Hang a gearmotor under the right side of a robot's 5 mm deck. Measure from the shaft at the gearbox's outer face. The deck's underside is 14 mm above the shaft. The gearbox is 25 mm across and runs inboard; its face has two M3 holes 17 mm apart, level with the shaft, and a boss 7 mm across that stands 2.5 mm proud. A wheel hub turns from 3 mm outboard; it is 10 mm across for its first 3 mm and 20 mm across beyond, in front of the face screws' heads. Four M3 screws come down through the deck at 9 and 18 mm inboard, 19.5 mm ahead of the shaft and 31 mm behind it. The wheel, 42.5 mm outboard, pushes up with 44 N at worst, and the motor stalls at 0.6 N m. The motor must come off from below. Ten are needed a year.

An angle cut and bent from 2 mm 5052 sheet does this in two steps, and 5052 bends well at a 2 mm inside radius. The hub leaves 3 mm outside the gearbox face, so a 2 mm plate keeps 1 mm clear.

The gearbox's top is 1.5 mm below the deck, too little for the flange to pass over it. I therefore split the flange into two ears with a 28 mm gap, and the gearbox nests between them. The ears are 11 and 23 mm long.

If the outer row of screws took the wheel's whole moment, the two ears less their 4.2 mm holes would see 44 x 51.5 / 17 = 133 MPa, about two thirds of the sheet's yield. Those holes take clinch nuts, so the screws are driven from above with no loose nuts. The rear ear also has a spare slot, and the lower corners are cut away.

The part in OpenSCAD (millimetres):

```openscad
// Right bracket.

$fn = 96;

M3_CLEAR = 3.4;
CLINCH_D = 4.2;  // hole for an M3 self-clinching nut
LOWER_Z = 44;  // underside
WHEEL_D = 60;
AXLE_Z = WHEEL_D / 2;
FACE_PITCH = 17;
BUSH_D = 7;
BRACKET_T = 2;
BRACKET_R = 2;
BRACKET_REACH = 25;
BRACKET_EARS = [[-25, -14], [14, 37]];  // from y to y
BRACKET_HOLES = [for (x = [-9, -18], y = [-19.5, 31]) [x, y]];  // from the gearbox face
BRACKET_SLOT_AT = [-13.5, 22];  // spare slot along the rear ear
BRACKET_SLOT_L = 10;
BRACKET_BELOW = 13;  // plate under the shaft
BRACKET_WAIST = 8;  // plate over the shaft
eps = 0.01;


module block(x0, x1, y0, y1, z0, z1) {
    translate([x0, y0, z0]) cube([x1 - x0, y1 - y0, z1 - z0]);
}


module rod(d, z0, z1, at = [[0, 0]]) {
    for (p = at) translate([p[0], p[1], z0]) cylinder(d = d, h = z1 - z0);
}


function arc(c, r, from, to, steps = 24) =
    [for (i = [0:steps]) let (a = from + (to - from) * i / steps) c + r * [cos(a), sin(a)]];


// Bent sheet, seen along the shaft's y axis
module section(top) {
    bend = [-BRACKET_R, top - BRACKET_T - BRACKET_R];
    polygon(concat(
        [[0, -BRACKET_BELOW], [BRACKET_T, -BRACKET_BELOW]],
        arc(bend, BRACKET_R + BRACKET_T, 0, 90),
        [[-BRACKET_REACH, top], [-BRACKET_REACH, top - BRACKET_T]],
        arc(bend, BRACKET_R, 90, 0)
    ));
}


// Slanted lower corner of the plate, from the inner to the outer edge of an ear
module corner(inner, outer) {
    dy = (outer - inner) * eps;
    dz = BRACKET_BELOW * eps;
    polygon([
        [inner - dy, -BRACKET_BELOW - dz],
        [outer + dy, -BRACKET_BELOW - dz],
        [outer + dy, dz]
    ]);
}


// Origin on the shaft, at the gearbox face. The gearbox nests between the two ears.
module left_bracket() {
    top = LOWER_Z - AXLE_Z;
    front = BRACKET_EARS[0][0];
    front_in = BRACKET_EARS[0][1];
    rear_in = BRACKET_EARS[1][0];
    rear = BRACKET_EARS[1][1];

    difference() {
        translate([0, rear, 0]) rotate([90, 0, 0])
            linear_extrude(rear - front) section(top);

        block(-BRACKET_REACH - eps, BRACKET_T + eps, front_in, rear_in, BRACKET_WAIST, top + eps);

        translate([-eps, 0, 0]) rotate([90, 0, 90])
            linear_extrude(BRACKET_T + 2 * eps) {
                corner(front_in, front);
                corner(rear_in, rear);
                circle(BUSH_D / 2 + 0.1);
                for (y = [-1, 1] * FACE_PITCH / 2)
                    translate([y, 0]) circle(d = M3_CLEAR);
            }

        rod(CLINCH_D, top - BRACKET_T - eps, top + eps, BRACKET_HOLES);

        hull()
            for (dy = [-1, 1] * (BRACKET_SLOT_L - M3_CLEAR) / 2)
                rod(M3_CLEAR, top - BRACKET_T - eps, top + eps, [BRACKET_SLOT_AT + [0, dy]]);
    }
}


mirror([1, 0, 0]) left_bracket();
```
